A rectangular spray ring needs its short sides. Each runs between two 90° press elbows for 22 mm pipe, whose corner points are 224 mm apart. Inside an elbow the pipe meets its stop 31 mm from the corner point, after 21 mm of push-in.

Halfway along, a clamp-on nozzle holder closes round the pipe. It seals against the outside and takes its water, 1.8 l/min, through a 7 mm bore on the nozzle's side.

The water is at 4 bar, with surges to 6. The ring stands outdoors on a machine that is hauled over roofs, and people will grab it. The fitters have a press tool but shouldn't have to weld. 80 a year.

The length follows from the elbows: 224 - 2 x 31 = 162 mm, stop to stop. The press fittings ask for a true 22 mm outside, so I take standard stainless press-fitting tube, 22 x 1.2 mm in 316. It needs only sawing and one hole.

Pressure hardly loads it: 0.6 MPa x 22 / (2 x 1.2) is 5.5 MPa round the wall. The 1.2 mm is there for the press tool and for people's hands.

The hole is 7 mm, like the holder's bore, at 81 mm from either end, so the tube can go in either way round. It goes through one wall only, since a second hole would leak under the holder's strap. At 1.8 l/min the water passes it at 0.8 m/s, with next to no loss.

The model, in FreeCAD:

```python
"""Side tube."""

import FreeCAD as App
import Part
from FreeCAD import Vector

PIPE_D, PIPE_WALL = 22, 1.2  # EN 10312
PIPE_Y = 112
ELBOW_L = 52
PUSH_IN = 21
NOZZLE_HOLE = 7
TUBE_END = ELBOW_L - PUSH_IN  # a tube stops this far short of the corner
SIDE_TUBE_L = 2 * (PIPE_Y - TUBE_END)
SIDE_TUBE_HOLES = [SIDE_TUBE_L / 2]
length = SIDE_TUBE_L
holes = SIDE_TUBE_HOLES

X = Vector(1, 0, 0)
tube = Part.makeCylinder(PIPE_D / 2, length, Vector(0, 0, 0), X)
tube = tube.cut(Part.makeCylinder(PIPE_D / 2 - PIPE_WALL, length, Vector(0, 0, 0), X))
for x in holes:
    tube = tube.cut(Part.makeCylinder(NOZZLE_HOLE / 2, PIPE_D, Vector(x, 0, -PIPE_D)))

result = tube
Part.show(result)
```
